A servo motor's rotor has a 45 mm long iron core built of sheets, 1,800,000 a year in all. The core slides on a shaft of 22.05 mm with a slot 3 mm wide, whose floor is 9.7 mm from the axis. Sixteen magnets are bonded round it in two rows of eight, on a radius of 17.8 mm. Each covers 41° of its 45° pitch, and the second row must stand 7.5° round from the first, against cogging. The magnets need locating while their adhesive cures. Peak torque is 7.16 N m, and the rotor turns at up to 5000 rpm.

The count calls for a single stamped sheet that serves both magnet rows. I set the poles 3.75° off the locating tab. Turned over, the same sheet has them 3.75° off on the other side, which gives the 7.5° between rows with one die.

The sheet is 0.5 mm electrical steel. Its 22.1 mm bore leaves 0.05 mm on the shaft, so sheets slide on and are then bonded. The tab is 2.9 mm wide in the 3 mm slot, and its tip stays 0.2 mm off the floor: it sets the angle, while the bore centres.

Eight ribs stand between the magnets. The 4° gap is 1.24 mm wide at that radius, so a 1 mm rib leaves 0.12 mm a side. They are only 0.6 mm high, enough to locate the magnets' edges without leading much flux from one pole to the next.

The model, in FreeCAD:

```python
"""Rotor lamination. The poles stand half the stagger off the tab, so that a sheet turned over serves the second row."""

import FreeCAD as App
import Part
from FreeCAD import Vector

SHEET = 0.5
POLES, STAGGER = 8, 7.5
CORE_D, CORE_BORE, POLE_RIB_W, POLE_RIB_H = 35.6, 22.1, 1, 0.6
TAB_W, TAB_TIP = 2.9, 9.9
RIB_ANGLES = [90 + STAGGER / 2 + 360 / POLES * (k + 0.5) for k in range(POLES)]

ORIGIN, AXIS = Vector(0, 0, 0), Vector(0, 0, 1)

# The seams of the cylinders lie under the first rib and the tab
core = Part.makeCylinder(CORE_D / 2, SHEET).rotated(ORIGIN, AXIS, RIB_ANGLES[0])
bore = Part.makeCylinder(CORE_BORE / 2, SHEET).rotated(ORIGIN, AXIS, 90)

rib = Part.makeBox(2 * POLE_RIB_H, POLE_RIB_W, SHEET, Vector(CORE_D / 2 - POLE_RIB_H, -POLE_RIB_W / 2, 0))
ribs = [rib.rotated(ORIGIN, AXIS, angle) for angle in RIB_ANGLES]
tab = Part.makeBox(TAB_W, 3, SHEET, Vector(-TAB_W / 2, TAB_TIP, 0))

result = core.cut(bore).multiFuse(ribs + [tab]).removeSplitter()
Part.show(result)
```
